Eight coil springs carry the shaking half of a sifter. At each end of each spring we need a piece that locates it on a steel plate: 16 per machine, 1,920 a year.

The spring is 52 mm outside, in 5.5 mm wire, so its bore is 41 mm. The ends are ground flat, and its working length is 110 mm. The plate is 8 mm thick, with one M6 thread on the spring's axis.

Each spring carries about 130 N and shakes at 23 Hz. When the machine starts or stops the upper half swings wide for a moment. The spring must then neither walk off nor let go, as nothing else ties the two halves together. Steel must not hammer on steel. Expect wash water and some oil.

The piece has to grip, not just locate, so I make it a hard rubber plug: moulded NBR at 90 Shore A, which stands oil and water.

The plug is 42 mm across, 1 mm over the spring's bore, so it holds the end coil by squeeze. A steel plug would need a clip to do this. The tip tapers by 3 mm a side over 6 mm, down to 36 mm, so that the coil starts easily. Below the taper, 12 mm of straight plug is left for the 5.5 mm wire.

A 52 mm disc, 6 mm thick, lies under the ground end and keeps the spring off the plate. It sees only about 0.16 MPa.

Rubber creeps under a tightened screw head. The hole is therefore 8.2 mm for a shoulder screw, and the floor under its head is 12 mm thick, to match a 12 mm shoulder. The shoulder tightens on the steel plate. A 14 mm recess sinks the head inside the plug.

The part in CadQuery (millimetres):

```python
"""Spigot."""

import cadquery as cq

SPRING_D = 52
SPRING_WIRE = 5.5
SPIGOT_GRIP = 1  # hard rubber plugs grip the end coils, and tie the stack to the base
SPIGOT_D, SPIGOT_H, SPIGOT_SEAT, SPIGOT_LEAD = SPRING_D - 2 * SPRING_WIRE + SPIGOT_GRIP, 24, 6, 6
SPIGOT_HOLE = 8.2
SPIGOT_RECESS = 14
SPIGOT_FLOOR = 12

result = (
    cq.Workplane("XZ")
    .polyline([
        (0, 0),
        (SPRING_D / 2, 0),
        (SPRING_D / 2, SPIGOT_SEAT),
        (SPIGOT_D / 2, SPIGOT_SEAT),
        (SPIGOT_D / 2, SPIGOT_H - SPIGOT_LEAD),
        (SPIGOT_D / 2 - SPIGOT_LEAD / 2, SPIGOT_H),
        (0, SPIGOT_H),
    ])
    .close()
    .revolve(360, (0, 0, 0), (0, 1, 0))
    .faces(">Z")
    .workplane(origin=(0, 0, SPIGOT_H))
    .cboreHole(SPIGOT_HOLE, SPIGOT_RECESS, SPIGOT_H - SPIGOT_FLOOR)
)
```
